Eight of these carry a 100 kg mower deck, in four pairs. Each pair straddles the end of a lifting crank, 8 mm thick, which needs 1 mm of play on either side. A 10 mm clevis pin passes through all three and can grip 22 mm at most.

The pin's axis lies 33.8 mm above the deck's flat top, on which the lugs stand. The crank's end has a 16 mm radius and swings through 34 degrees.

Two cases count. In a jolt one corner may carry the whole deck, 981 N. On a 45 degree side slope the deck leans sideways with 694 N, and one lug may have to take it all at pin height. Grass, water and fertiliser get everywhere. That makes 2,400 a year.

The pin's grip sets the thickness: 22 mm less the 10 mm gap leaves 6 mm for each lug.

The upright load is slight. In the jolt each lug of a pair takes 490 N, which is 8 MPa on the pin hole. The side load decides the base. 694 N x 33.8 mm = 23.5 N m bends the lug across its thin direction, so I spread its foot to 56 mm: 56 x 6² / 6 = 336 mm³, or 70 MPa in S235. From there it tapers to a 15 mm radius round the hole.

The lugs are laser-cut and welded to the deck first. Then each pair is drilled and reamed to 10 mm in line, since two holes finished before welding would hardly stay true enough for one pin. The holes are masked for powder coating.

The part in CadQuery (millimetres):

```python
"""Deck lug, drawn with the hole that is reamed after welding. The pin's axis is the x axis; the foot stands on the deck at z = -33.8."""

import math
import cadquery as cq

BRACKET = 6
FRAME_Z = 290
PIVOTS_Y = (-470, 40)
ARM = 240
ARM_ANGLE = 16
PIN = 10
DECK_Z = 190


def polar(r, degrees, about=(0, 0)):
    return (about[0] + r * math.cos(math.radians(degrees)), about[1] + r * math.sin(math.radians(degrees)))


DECK_PINS = [polar(ARM, -ARM_ANGLE, (y, FRAME_Z)) for y in PIVOTS_Y]

high = DECK_PINS[0][1] - DECK_Z

# where the sloping side meets the round head
y, z = polar(15, math.degrees(math.atan2(-high, 28) + math.acos(15 / math.hypot(28, high))))

result = (
    cq.Workplane("YZ")
    .moveTo(-28, -high)
    .lineTo(28, -high)
    .lineTo(y, z)
    .threePointArc((0, 15), (-y, z))
    .close()
    .moveTo(0, 0)
    .circle(PIN / 2)
    .extrude(BRACKET / 2, both=True)
)
```
